Inside a handbrake bracket, a toothed plate 4 mm thick has to stand exactly midway between two side plates. We need the piece that keeps it there, one on each side.

The side plates are 22.5 mm apart once riveted. The rivet through everything has a 7 mm shank, and setting it draws the side plates in and clamps the stack. The lever sits just above: when it is down, its lower edge is 6.8 mm from the rivet's axis. The base plate lies 10 mm below that axis.

The pieces are slid in sideways before the rivet, which then has to find its way through them. Nothing moves on them afterwards. The air is damp. Two go into each lever, so 60,000 a year.

A plain ring does this. Its length follows from the stack: (22.5 - 4) / 2 = 9.25 mm. The rivet is set against this length, so the rings fix both the sector's position and the gap between the side plates.

The bore is 7.2 mm, 0.2 mm over the shank. The outside is 13 mm, which leaves 0.3 mm under the lowered lever and gives the end faces about as much area as the room allows. Chamfers of 0.6 mm at all four edges lead the rivet in.

At 60,000 a year turning would waste time and metal, so the ring is cold formed and pierced from C10C, then zinc plated against damp.

CAD program (FreeCAD, mm):

```python
"""Sector spacer."""

import FreeCAD as App
import Part
from FreeCAD import Vector

SHEET = 2
PLATE = 4
PLAY = 0.2
LEAD_IN = 0.6
GAP = 22.5  # between the side plates; they are welded 0.3 wider, and the rivets draw them in
SPACER_D = 13
BRACKET_RIVET = (10, 3), (7, SHEET + GAP), (7, SHEET), (10, 2.5)
bore = BRACKET_RIVET[1][0] + PLAY
outside = SPACER_D
length = (GAP - PLATE) / 2
edge = LEAD_IN

tube = Part.makeCylinder(outside / 2, length).cut(Part.makeCylinder(bore / 2, length))
rims = [e for e in tube.Edges if isinstance(e.Curve, Part.Circle)]
result = tube.makeChamfer(edge, rims)

Part.show(result)
```
